A small 24 V solenoid needs an outer path for its magnetic flux, from one end of the coil to the other. Datum: coil axis; x across, y up; mm.

- Wound bobbin: 19.6 diameter, 19.5 long. It must slide in from the side.
- A guide tube and fixed core, 8 diameter, pass along the axis through both ends.
- Flux: about 12 µWb for the required 1.8 N pull; leakage may double it.
- The whole coil is later enclosed in resin, 25 wide, 28 long, from y -20.2 to 11.5.
- Two screw ways of 3.7 diameter run the full length at (9, 8) and (-9, -17).
- Two live pins, 1 diameter, pass one end at (-7.1, 8.5) and (-9.0, 6.5).
- The surroundings reach 60 °C, and the part shows at the tube holes, so it must resist corrosion.
- 50,000 a year.

A C-shaped frame, open at the top, lets the bobbin slide in and closes the flux path in one piece. Mild steel DC01 carries flux well and bends easily. At this volume it comes from a progressive die and is then zinc-plated.

The strip is 15 mm wide and 1.5 mm thick, or 22.5 mm² at the back. There 12 µWb makes 0.53 T, and twice that is still below saturation.

The legs stand 19.7 mm apart, 0.2 mm more than the bobbin. The back lies 10.8 mm below the axis, 1 mm clear of the winding, so resin can flow between. The inside bend radius is 1 mm.

Each leg has an 8.2 mm eye: 0.1 mm round the tube keeps the magnetic gap small.

The leg ends are full half-circles of 7.5 mm radius. A square corner at (7.5, 7.5) would stand in the screw way at (9, 8), and its twin would come within 0.6 mm of a live pin.

The model, in OpenSCAD:

```openscad
// Yoke.

$fn = 96;

YOKE_T = 1.5;
YOKE_W = 15;
YOKE_L = 19.7;
YOKE_DROP = 10.8;
YOKE_BEND = 1;
YOKE_EYE = 8.2;
eps = 0.01;

module rounded_rectangle(w, h, r) {
    offset(r = r)
        square([w - 2 * r, h - 2 * r], center = true);
}

module bent_strip() {
    rotate([90, 0, 90])
        linear_extrude(YOKE_W + 2 * eps, center = true)
            translate([0, YOKE_L / 2])
                difference() {
                    rounded_rectangle(2 * (YOKE_DROP + YOKE_T), YOKE_L + 2 * YOKE_T, YOKE_BEND + YOKE_T);
                    rounded_rectangle(2 * YOKE_DROP, YOKE_L, YOKE_BEND);
                }
}

module outline() {
    difference() {
        hull()
            for (y = [0, -2 * YOKE_W])
                translate([0, y])
                    circle(d = YOKE_W);
        circle(d = YOKE_EYE);
    }
}

module yoke() {
    intersection() {
        bent_strip();
        translate([0, 0, -YOKE_T - eps])
            linear_extrude(YOKE_L + 2 * YOKE_T + 2 * eps)
                outline();
    }
}

yoke();
```
